An edge-lit panel needs the clear sheet that turns light from its edges out through its face. Centre of the sheet is the datum.

LED strips 314 mm long face the two long edges, with their board surfaces 114.2 mm above and below the datum. The LEDs are about 1.2 mm high and must not be touched. A diffuser lies on the front face and a white reflector on the back.

The frame's window is 316 × 211 mm. It must look even, with no pattern visible through the diffuser. Ribs and bosses round the sheet leave 326.6 × 225.8 mm. Foam presses the sheets together, so there is no glue.

The edges may reach about 70 °C. Quantity: 20,000 a year.

Acrylic is the clear choice here, for its low loss over a long light path. The sheet is 325.4 × 225 mm and 4 mm thick. From 20 to 70 °C it grows about 1.1 mm in length and 0.8 mm in height, which is just the room the frame leaves. Cold, its edges are 1.7 mm from the LED boards, so the LEDs have about 0.5 mm, and about 0.1 mm where the sheet rests against the ribs.

Light stays inside until something scatters it. I put 117 lines across the rear face, each 316 mm long, 0.15 mm wide and 0.3 mm deep. Near the LEDs there is plenty of light, so the lines lie up to 2.35 mm apart. Towards the middle they close to 1.2 mm to draw out what is left. The spacing stays below the 3.7 mm between the lines and the diffuser, which lets the diffuser blend them.

One laser cuts the outline and marks the lines, so the pattern can be corrected after the first samples without a new tool.

The model, in CadQuery:

```python
"""Light guide. The origin is the middle of the front face, 2 mm in front of the sheet's centre; z points to the rear."""

import cadquery as cq

HEAD_H = 240
STACK_W = 325.4
STACK_H = HEAD_H - 15
GUIDE_T = 4
MARKS = [k * (1.2 + 0.01 * abs(k)) for k in range(-58, 59)]
MARK_L, MARK_W, MARK_DEPTH = 316, 0.15, 0.3

guide = (
    cq.Workplane("XY")
    .box(STACK_W, STACK_H, GUIDE_T, centered=(True, True, False))
    .edges("|Z")
    .fillet(1)
    .faces(">Z")
    .workplane(origin=(0, 0, GUIDE_T))
    .pushPoints([(0, y) for y in MARKS])
    .rect(MARK_L, MARK_W)
    .cutBlind(-MARK_DEPTH)
)

result = guide
```
